On the output shaft of a worm gearbox, something must hold the worm wheel against its shoulder and set the place of the next taper roller bearing. Measured from the worm's plane, the wheel's hub ends at 22 mm, with an 82 mm bore that has a 1 mm chamfer and a 22 mm wide keyway, and the bearing cone's back face, 92 mm across, belongs at 48 mm; the shaft between them is 80.02 mm in diameter. The part turns with the shaft at about 44 rpm in gear oil, passes on 520 N of side thrust from the wheel, and is needed once in each product, 2,000 a year.

A plain ring 26 mm long fills the distance from the wheel's hub to the bearing cone. Length and parallel ends are what matter, since they set the bearing's place and keep its cone square. It is therefore turned from S235 tube and faced to length; the load asks for nothing stronger.

The 80.2 mm bore slides over the shaft with 0.18 mm of clearance, so only the wheel and the bearing need pressing on.

The outside is 88 mm. The wheel's chamfer opens its bore to 84 mm, so a much thinner ring would lose its seat there, while 88 mm stays inside the cone's 92 mm back face. With 0.5 mm chamfers on the ring, the contact on the wheel runs from 84 to 87 mm, about 370 mm² without the keyway, and 520 N gives 1.4 MPa.

CAD program (OpenSCAD, mm):

```openscad
// Spacer. z = 0 is its end on the wheel's hub, 22 mm from the worm's plane; the bearing's end is at z = 26.

$fn = 192;

wheel_hub = 44;
out_brg = [80, 110, 20];
out_brg_z = 48;
spacer_d = 88;
spacer_l = out_brg_z - wheel_hub / 2;
bore_d = out_brg[0] + 0.2;
chamfer = 0.5;

// A rectangle from (r1, 0) to (r2, l) with a chamfer of c on each corner.
module eased(r1, r2, l, c) {
    polygon([
        [r1 + c, 0], [r2 - c, 0],
        [r2, c], [r2, l - c],
        [r2 - c, l], [r1 + c, l],
        [r1, l - c], [r1, c]
    ]);
}

module spacer() {
    rotate_extrude()
        eased(bore_d / 2, spacer_d / 2, spacer_l, chamfer);
}

spacer();
```
